The exoskeleton's processor board sits on the outside of the torso's rear plate and needs a cover. The board carries a radio, so the cover must let its signal through.

All positions are from the board's centre, seen from behind, on the plate's surface.

- Board: 84 × 64 mm, its top 4.6 off the plate; plug and cable need 15 more. The cable comes out above the board, through a window in the plate that reaches 31 to either side, 64 below and 74 above.
- M3 threads in the plate: 42 to either side, at 49 below and 65 above.
- Programming pads: 38 to the right and 23 below. Service must reach them with the cover on, through an opening of 14 × 16 that a rubber flap will close.
- Handles stand 61 to either side. The hand controller's cradle begins 87 above, and a cable gland 97 below.

A therapist's hands and knees will bump it, and our round badge goes on it. Quantity: 100 a year.

Metal would shut the radio in, and 100 a year doesn't call for a mould, so the cover is printed in nylon.

It is a shallow dome, 118 mm wide and 156 high, which leaves 2 mm to each handle. The wall is 2.2 mm. At 26 mm deep it has about 19 free over the board. The sides lean in by 7 mm and the outer edge is rounded 6 mm, so a knee or sleeve slides off.

Four posts, 11 mm across, stand on the plate over the threads. The screw heads sit down inside them, 16.5 mm above the plate, so tightening squeezes solid posts and cannot dish the dome, and no head stands proud.

The flap's opening has 2 mm corners, and a shallow round notch at one side gives a fingernail its start. The opening runs straight through the wall with no stop behind it, so a thumb would push a plain flap in onto the board. The flap's designer is therefore asked for a groove 2.2 mm wide that grips the wall, between two lips 1.5 mm thick that reach 1.5 mm past the opening inside and out, so 17 × 19 over the lips. The wall is flat that far all round, and the notch reaches 3 mm from the opening's edge, so a fingernail still gets under the outer lip. A raised disc 46 mm across marks the badge's place, with a low bar under it.

The part in build123d (millimetres):

```python
"""Rear cover, seen from behind: X to the right, Y up, Z off the plate. The origin lies on the plate, 3 above the board's centre."""

import math
from build123d import *

X, Y, Z = Vector(1, 0, 0), Vector(0, 1, 0), Vector(0, 0, 1)
COVER_HALF = 59
COVER_H = 156
COVER_DEEP = 26
COVER_HOLES = [(x, y) for x in (-42, 42) for y in (-52, 62)]
FLAP, FLAP_AT = (14, 16), (38, -26)
PITCH = {3: 0.5, 4: 0.7, 5: 0.8, 6: 1, 8: 1.25}
CLEARANCE = {3: 3.4, 4: 4.5, 5: 5.5, 6: 6.6, 8: 9}
LEAD_IN = 0.3
POINT = math.tan(math.radians(31))  # a 118 degree drill


def outline(*corners):
    """A face through corners (x, y), rounded where they are (x, y, radius)."""
    points, runs = [Vector(c[0], c[1]) for c in corners], []
    for k, (corner, here) in enumerate(zip(corners, points)):
        if len(corner) == 2 or not corner[2]:
            runs.append([here])
            continue
        back, ahead = (points[k - 1] - here).normalized(), (points[(k + 1) % len(points)] - here).normalized()
        half = math.acos(back.dot(ahead)) / 2
        reach, inset = corner[2] / math.tan(half), corner[2] / math.sin(half) - corner[2]
        runs.append([here + back * reach, here + (back + ahead).normalized() * inset, here + ahead * reach])
    edges = []
    for run, following in zip(runs, runs[1:] + runs[:1]):
        if len(run) == 3:
            edges.append(Edge.make_three_point_arc(*run))
        if (following[0] - run[-1]).length > 1e-6:
            edges.append(Edge.make_line(run[-1], following[0]))
    face = Face(Wire(edges))
    return face if face.normal_at().Z > 0 else -face


def symmetric(*corners):
    """An outline from its right half, mirrored about the Y axis."""
    return outline(*corners, *[(-c[0], *c[1:]) for c in reversed(corners) if c[0]])


def rect(x0, y0, x1, y1, radius=0):
    return outline((x0, y0, radius), (x1, y0, radius), (x1, y1, radius), (x0, y1, radius))


def centred(width, height, radius=0, at=(0, 0)):
    return rect(at[0] - width / 2, at[1] - height / 2, at[0] + width / 2, at[1] + height / 2, radius)


def disc(diameter, at=(0, 0)):
    return Pos(*at) * Face(Wire.make_circle(diameter / 2))


def slot(a, b, width):
    """A slot with round ends about the centres a and b."""
    angle = math.degrees(math.atan2(b[1] - a[1], b[0] - a[0]))
    return Pos(*a) * Rot(0, 0, angle) * rect(-width / 2, -width / 2, math.dist(a, b) + width / 2, width / 2, width / 2)


SKETCH_PLANES = {"X": (Plane.YZ, X), "Y": (Plane.XZ, Y), "Z": (Plane.XY, Z)}


def pad(sketch, start, end, axis="Z", mode=Mode.ADD):
    """Extrudes a sketch between two places on an axis; the sketch shows the other two axes in their order."""
    plane, way = SKETCH_PLANES[axis]
    extrude(Pos(way * min(start, end)) * (plane * sketch), abs(end - start), dir=way, mode=mode)


def pocket(sketch, start, end, axis="Z"):
    pad(sketch, start, end, axis, Mode.SUBTRACT)


def hole(points, way, d, depth, blind=False, fit=False, thread=None, pitch=None, sink=0, counterbore=None, flat=False):
    """Holes from points along way. fit: reamed H7, with a lead-in; thread: its length; sink: a countersink's diameter."""
    r, profile = d / 2, [(0, 0)]
    sink = sink or (d + 2 * LEAD_IN if fit else 0)
    if counterbore:
        profile += [(counterbore[0] / 2, 0), (counterbore[0] / 2, counterbore[1]), (r, counterbore[1])]
    else:
        profile += [(sink / 2, 0), (r, sink / 2 - r)] if sink else [(r, 0)]
    if thread and thread < depth:
        core = r - (pitch or PITCH[d]) / 2
        profile, r = profile + [(r, thread), (core, thread)], core
    profile += [(r, depth), (0, depth + (r * POINT if blind and not flat else 0))]
    tool = Solid.revolve(Plane.XZ * outline(*profile), 360, Axis.Z)
    add([Plane(p, z_dir=way) * tool for p in points], mode=Mode.SUBTRACT)


def dome(wall):
    def level(inset, z):
        w, h = COVER_HALF - inset, COVER_H / 2 - inset
        return Pos(0, 0, z) * symmetric((w, -h, 34 - inset), (w, h, 16 - inset)).outer_wire()

    body = Solid.make_loft([level(wall, 0), level(wall + 7, COVER_DEEP - wall)], ruled=True)
    return body.fillet(6 - wall, body.faces().sort_by(Axis.Z)[-1].edges())

with BuildPart() as cover:
    add(dome(0))
    pad(disc(46, (0, 14)), COVER_DEEP - 1, COVER_DEEP + 1)  # the badge's boss
    pad(slot((-24, -36), (24, -36), 9), COVER_DEEP - 1, COVER_DEEP + 0.8)
    add(dome(2.2), mode=Mode.SUBTRACT)
    for p in COVER_HOLES:
        pad(disc(11, p), 0, COVER_DEEP - 1.5)
    hole([(*p, COVER_DEEP) for p in COVER_HOLES], -Z, CLEARANCE[3], COVER_DEEP, counterbore=(7, COVER_DEEP - 16.5))
    pocket(centred(*FLAP, 2, FLAP_AT), COVER_DEEP - 3, COVER_DEEP)  # the way to the processor's programming pads
    pocket(disc(6, (FLAP_AT[0] - FLAP[0] / 2, FLAP_AT[1])), COVER_DEEP - 1, COVER_DEEP)

result = cover.part
```
